The drive unit of a roughness tester docks in the tester's body but also works alone through a 35 mm square opening, so its frame needs a cover against dust and fingers. Measured from the unit's sole and centre line, the frame reaches from 3 to 25.8 mm up and 10.3 mm to each side over a length of 108.9 mm, a pickup holder travels inside it 1.7 mm above the sole, and an end plate at each end, drawn towards the frame by two M2 screws, has a spigot 0.5 mm deep, 20.8 mm wide and from 1.1 to 25.9 mm up. The body's bay is 23.4 mm wide and 27.2 mm high, with ledges that reach in to 9.9 mm from the centre line and whose tops rise outwards at 45 degrees from 0.7 to 2 mm; the body carries the hand's load, which leaves the case its clamping and a user's grip, and 1,200 are needed a year.

The same section serves from end to end, and 1,200 cases use 132 m of it a year, enough to justify an extrusion die. I saw the 6063 profile, mill it to length and anodise it.

Outside it is 23 x 27 mm, to fit the bay. A 1 mm wall leaves 21 x 25 mm inside: 0.2 mm beside and above the frame, 0.1 mm a side round the spigots and 0.7 mm under the moving holder.

The lower edges have 2.5 mm bevels. They pass 0.2 mm above the sloping ledges, which can then hold the unit without standing below its sole. The inner corners are bevelled to match, so the wall stays even.

The length is 110 mm. Frame and two spigots add up to 108.9 + 2 x 0.5 = 109.9 mm, so the end screws clamp the case before the plates touch the frame.

CAD program (build123d, mm):

```python
"""Drive case."""

from build123d import *

DRIVE_L = 115
DRIVE_W = 23
DRIVE_H = 27
CASE_WALL = 1
CASE_BEVEL = 2.5
END_T = 3
END_SPIGOT = 0.5
CASE_X = (END_T - END_SPIGOT, DRIVE_L - END_T + END_SPIGOT)
CUT = Mode.SUBTRACT


def corners(x, y):
    return [(x[0], y[0]), (x[1], y[0]), (x[1], y[1]), (x[0], y[1])]


def drive_section(inset=0):
    half, bevel = DRIVE_W / 2 - inset, CASE_BEVEL - 0.6 * inset
    with BuildSketch() as section:
        Polygon(*corners((-half, half), (inset, DRIVE_H - inset)), align=None)
        chamfer(section.vertices().group_by(Axis.Y)[0], bevel)
        fillet(section.vertices().group_by(Axis.Y)[-1], 1.3 - inset)
    return section.face()


with BuildPart() as case:
    with BuildSketch(Plane.YZ.offset(CASE_X[0])):
        add(drive_section())
        add(drive_section(CASE_WALL), mode=CUT)
    extrude(amount=CASE_X[1] - CASE_X[0])

result = case.part
```
